A sweeper's side brush folds back when it hits something, and a gas spring swings it out again on to a stop screw. This part holds the screw on the fixed arm.
- Datum: the screw's axis, parallel to the arm and 60 mm ahead of the arm's middle.
- Arm: square steel tube, 30 mm outside.
- Screw: M12 × 120 mm, with a rubber buffer at its outer end. It is turned to set the brush's position and locked by a thin nut against this part.
- The spring presses along the screw with 350 N whenever the brush stands out.
- If the machine backs into a post, this rises to 2.7 kN with the post behind the brush's motor, and to about 6 kN behind its outer guard.
- Rain and dirt; 400 a year.

The screw pushes the tab flatwise, 45 mm out from the arm's face, so the root must be thick. At 2.7 kN the moment is 122 N·m. A plate 24 mm wide and 10 mm thick sees 304 MPa there, which S355 just bears. An 8 mm plate would see 475 MPa and bend. At 6 kN the 10 mm tab bends too, which stays its weak spot.

So I take 10 mm S355, laser-cut and welded by its end to the arm. In everyday use, with 350 N, the root sees only 39 MPa.

The M12 thread is tapped straight into the plate. Ten millimetres of thread hold the screw, and the thin nut locks it at any setting, so no separate bush is needed. The tab ends 12 mm beyond the screw's axis, with 6 mm corners.

The part in OpenSCAD (millimetres):

```openscad
// Stop tab. On the arm; the stop screw in it sets how far forward the brush stands.

$fn = 96;

ARM = 30;
TAB_T = 10;
TAB_W = 24;
STOP_OUT = 60;
STOP_SCREW_M = 12;
CORNER_R = 6;
eps = 0.01;

// From a tube's front face out past the stop screw's axis, which is the origin.
module stop_blade(root) {
    half = TAB_W / 2;
    hull() {
        for (x = [-1, 1])
            translate([x * (half - CORNER_R), -half + CORNER_R])
                circle(CORNER_R);
        translate([-half, 0])
            square([TAB_W, STOP_OUT - root]);
    }
}

difference() {
    linear_extrude(TAB_T)
        stop_blade(ARM / 2);
    translate([0, 0, -eps])
        cylinder(d = STOP_SCREW_M, h = TAB_T + 2 * eps);
}
```
